The leg of a walking toy hangs on a crank pin and slides on a fixed rod above it. Measure from the crank pin, along the leg.

- Pin and rod each carry a nylon bush, 3 mm in diameter, with 2.9 mm between its end stops.
- The rod moves between 46 and 65 mm above the pin.
- Foot rail: its top is 25 mm below; it takes a tab 15 mm wide through 2.5 mm sheet.
- Ankle lock: an upright tab, 5 mm high and 2.5 mm thick, passes through you, centred 17.5 mm below.
- Shoulder cap: its underside is 73.5 mm up; it takes a tab 10 mm wide, 2.5 mm deep.

The figure also needs a bent arm with an open claw reaching forward; it does not move. On one foot the leg carries 1.6 N acting 28 mm to its inner side. A stalled motor pushes the pin with 4.2 N. Pressed together by hand; 40,000 a year.

Everything here lies in one plane, so leg, arm and claw can be a single laser-cut plate of 2.5 mm plywood, with no joint at the shoulder to work loose. In the 2.9 mm bushes that thickness leaves 0.4 mm of side play.

The slot runs from 35 to 70 mm. With the 3 mm bush at its limits there is 9.5 mm spare below and 3.5 mm above, so it never hits an end. Slot and pin hole are 3.25 mm wide, a loose fit that runs dry. At 20 mm, the leg keeps 8.4 mm of wood on each side of the slot.

The sideways load matters most at the foot: 1.6 × 28 = 45 N mm on the 15 × 2.5 mm tab is about 3 MPa, low for plywood.

The arm is 10 mm wide, leaves at the shoulder, bends behind the leg and crosses it to the front. The claw is a 13 mm ring with a 7.5 mm hole and a quarter cut away.

The model, in OpenSCAD:

```openscad
// Leg. Leg, bent arm and claw in one plate; its origin is the crank pin.

$fn = 96;

PLY = 2.5;  // set to the measured thickness of each batch, so that the slots keep their grip
GRIP = 0.08;  // a slot is this much narrower than the sheet that is pressed into it
BITE = 0.2;  // its sides are this much shorter than the tab, whose corners crush into the bowed ends and hold on thin sheet too
SLOT_BOW = 0.5;
LEAD_IN = 0.4;  // chamfer on the corners of tabs
SMALL_TAB = 5;
WIDE_TAB = 10;
LEG_BUSH_D = 3;
LEG_BUSH_PLAY = 0.25;  // in the leg's hole and slot
LEG_W = 20;
LEG_TOP = 73.5;
LEG_BOTTOM = -25;
LEG_TAB = 15;
GUIDE_FROM = 35;
GUIDE_TO = 70;
GUIDE_W = LEG_BUSH_D + LEG_BUSH_PLAY;
ARM_W = 10;
UPPER_ARM_ANGLE = 33;
FOREARM_ANGLE = 20;
FOREARM_Z = 34;
ELBOW_R = 12.5;
CROOK_R = 3.5;
CLAW_REACH = 29;
CLAW_D = 13;
CLAW_BORE = 7.5;
CLAW_MOUTH = 90;
CLAW_ANGLE = 14;
LOCK_TOP = -15;
eps = 0.01;

function polar(radius, angle) = radius * [cos(angle), sin(angle)];

// Where the line through p at angle a crosses the line through q at angle b.
function meet(p, a, q, b) =
    p + polar(cross(q - p, polar(1, b)) / cross(polar(1, a), polar(1, b)), a);

// The arc that rounds a corner between forearm and upper arm, from one normal to the other.
function bend(corner, r, from, to, steps = 32) =
    let (
        half = (90 + UPPER_ARM_ANGLE - FOREARM_ANGLE) / 2,
        opening = (90 - (UPPER_ARM_ANGLE - FOREARM_ANGLE)) / 2,
        centre = corner + polar(r / sin(opening), FOREARM_ANGLE + 90 + half)
    )
    [for (i = [0:steps]) centre + polar(r, from + (to - from) * i / steps)];

// The slot for a tab: tight on the sheet and on the tab's corners, with bowed ends.
module mortise(tab) {
    x = (tab - BITE) / 2;
    y = (PLY - GRIP) / 2;
    r = (y * y + SLOT_BOW * SLOT_BOW) / (2 * SLOT_BOW);
    half = asin(y / r);
    polygon([
        for (side = [1, -1], i = [-8:8])
            side * ([x + SLOT_BOW - r, 0] + polar(r, half * i / 8))
    ]);
}

// A strip with chamfered corners; what stands out of a plate is its tab.
module tenon(length, width) {
    hull() {
        square([length - 2 * LEAD_IN, width], center = true);
        square([length, width - 2 * LEAD_IN], center = true);
    }
}

upper_arm = UPPER_ARM_ANGLE - 90;
wrist = [0, FOREARM_Z] - polar(CLAW_REACH, FOREARM_ANGLE);
half_arm = polar(ARM_W / 2, FOREARM_ANGLE + 90);
shoulder = [LEG_W / 2, LEG_TOP];
armpit = shoulder - [0, ARM_W / sin(UPPER_ARM_ANGLE)];
elbow = meet(shoulder, upper_arm, wrist - half_arm, FOREARM_ANGLE);
crook = meet(armpit, upper_arm, wrist + half_arm, FOREARM_ANGLE);

module arm() {
    polygon(concat(
        [wrist - half_arm],
        bend(elbow, ELBOW_R, FOREARM_ANGLE - 90, UPPER_ARM_ANGLE),
        [shoulder, armpit],
        bend(crook, CROOK_R, UPPER_ARM_ANGLE, FOREARM_ANGLE - 90),
        [wrist + half_arm]
    ));
}

module outline() {
    difference() {
        union() {
            arm();
            translate([-LEG_W / 2, LEG_BOTTOM])
                square([LEG_W, LEG_TOP - LEG_BOTTOM]);
            translate([0, LEG_BOTTOM])
                tenon(LEG_TAB, 2 * PLY);
            translate([0, LEG_TOP])
                tenon(WIDE_TAB, 2 * PLY);
            translate(wrist)
                circle(d = CLAW_D);
        }

        // claw
        translate(wrist) {
            circle(d = CLAW_BORE);
            polygon([
                [0, 0],
                for (way = [-1, 1])
                    polar(CLAW_D, 180 + CLAW_ANGLE + way * CLAW_MOUTH / 2)
            ]);
        }

        // guide slot
        hull()
            for (y = [GUIDE_FROM + GUIDE_W / 2, GUIDE_TO - GUIDE_W / 2])
                translate([0, y])
                    circle(d = GUIDE_W);

        // crank pin
        circle(d = LEG_BUSH_D + LEG_BUSH_PLAY);

        translate([0, LOCK_TOP - SMALL_TAB / 2])
            rotate(90)
                mortise(SMALL_TAB);
    }
}

linear_extrude(PLY, center = true)
    outline();
```
